We need 192 million of these a year: a well that holds one 0.1 mL PCR sample and passes heat to it from a cycler block. Heights are from the top of the polycarbonate deck that carries it, on the well's axis.

The deck's hole is 6.4 mm across down to -1.2 mm, then 7.2 mm down to -1.5, where the deck ends. The well must stay put when a cap is pushed or pulled with 30 N. Neighbours are 9 mm away. The bench is at -15 mm; stay 1 mm above it.

The block's pocket is a 17 degree cone (included) with a mouth of 5.6 to 6.4 mm, and must not touch the deck. Film seals across the top, or a plug 5.6 mm across and 2.5 mm long. Keep the sample 4 mm below the top. It cycles from 4 to 95 °C at up to 1 bar, and the wall may add one second's lag.

Polypropylene takes hot water and flows into thin walls, so I mould the well in medical grade, straight into the deck's hole. It does not bond to polycarbonate. A rim above and a bead below therefore clamp the deck as they shrink. The bead shears over π x 6.4 x 0.3 = 6 mm², or 5 MPa at 30 N.

The cone matches the pocket's 17 degrees and seats 0.2 mm short of the deck in the widest mouth. Its wall is 0.25 mm, which heat crosses in about 0.25² / 0.1 = 0.6 s. The round tip ends at -13.9 mm, which leaves 0.1 mm for the gate's pip.

The rim stands 0.5 mm proud with a flat 0.45 mm wide for film. Inside it, a lead-in narrows from 6.1 to 5.4 mm, so the plug centres and then grips. A full sample lies 5.0 mm below the rim, clear of the plug.

The part in CadQuery (millimetres):

```python
"""Well. Round tip and cone of one thin wall, bead, neck, rim and lead-in; z = 0 is the top of the deck."""

from math import cos, radians, sin, tan
import cadquery as cq

DECK_Z = 15
DECK_T = 1.2
FIELD_T = 1.5
RIM_D, RIM_H, RIM_DRAFT = 7, 0.5, 10  # raised rim that a film seals on
MOUTH_D = 5.4  # grips the 5.6 plug of a strip cap or septum mat
LEAD_IN, ENTRY_D = 0.6, 6.1  # a lead-in that centres that plug
CONE_ANGLE, TIP_R = 17, 1.6  # the cone bears in a cycler block's pocket: tube 0.2 hole, mouth 5.6 to 6.4
TIP_Z = 1.1  # SBS plate: wells 1 or more above the base
CONE_WALL, NECK_H = 0.25, 4.3  # one thin wall over cone and round tip
ROOT_BEVEL = 0.2  # where the cone meets the bead
HOLE_D = 6.4  # in the deck, filled by the neck
BEAD_D = 7.2  # PP doesn't bond to PC: a sunk bead and the rim shrink onto the deck between them


def lean(height, angle):
    return height * tan(radians(angle))


half, centre_z = CONE_ANGLE / 2, TIP_Z + TIP_R - DECK_Z


def on_cone(z, inward=0):
    return (TIP_R - inward) / cos(radians(half)) + lean(z - centre_z, half), z


def on_tip(angle, inward=0):
    r = TIP_R - inward
    return r * cos(radians(angle)), centre_z + r * sin(radians(angle))


root = on_cone(-FIELD_T)
rim_foot = RIM_D / 2 + lean(RIM_H, RIM_DRAFT)
mid = -(90 + half) / 2  # halfway round the tip's arc

result = (
    cq.Workplane("XZ")
    .moveTo(0, centre_z - TIP_R)
    .threePointArc(on_tip(mid), on_tip(-half))
    .lineTo(*on_cone(-FIELD_T - ROOT_BEVEL * cos(radians(half))))
    .lineTo(root[0] + ROOT_BEVEL, -FIELD_T)
    .lineTo(BEAD_D / 2, -FIELD_T)
    .lineTo(BEAD_D / 2, -DECK_T)
    .lineTo(HOLE_D / 2, -DECK_T)
    .lineTo(HOLE_D / 2, 0)
    .lineTo(rim_foot, 0)
    .lineTo(RIM_D / 2, RIM_H)
    .lineTo(ENTRY_D / 2, RIM_H)
    .lineTo(MOUTH_D / 2, RIM_H - LEAD_IN)
    .lineTo(*on_cone(RIM_H - NECK_H, CONE_WALL))
    .lineTo(*on_tip(-half, CONE_WALL))
    .threePointArc(on_tip(mid, CONE_WALL), (0, centre_z - TIP_R + CONE_WALL))
    .close()
    .revolve(360, (0, 0, 0), (0, 1, 0))
)
```
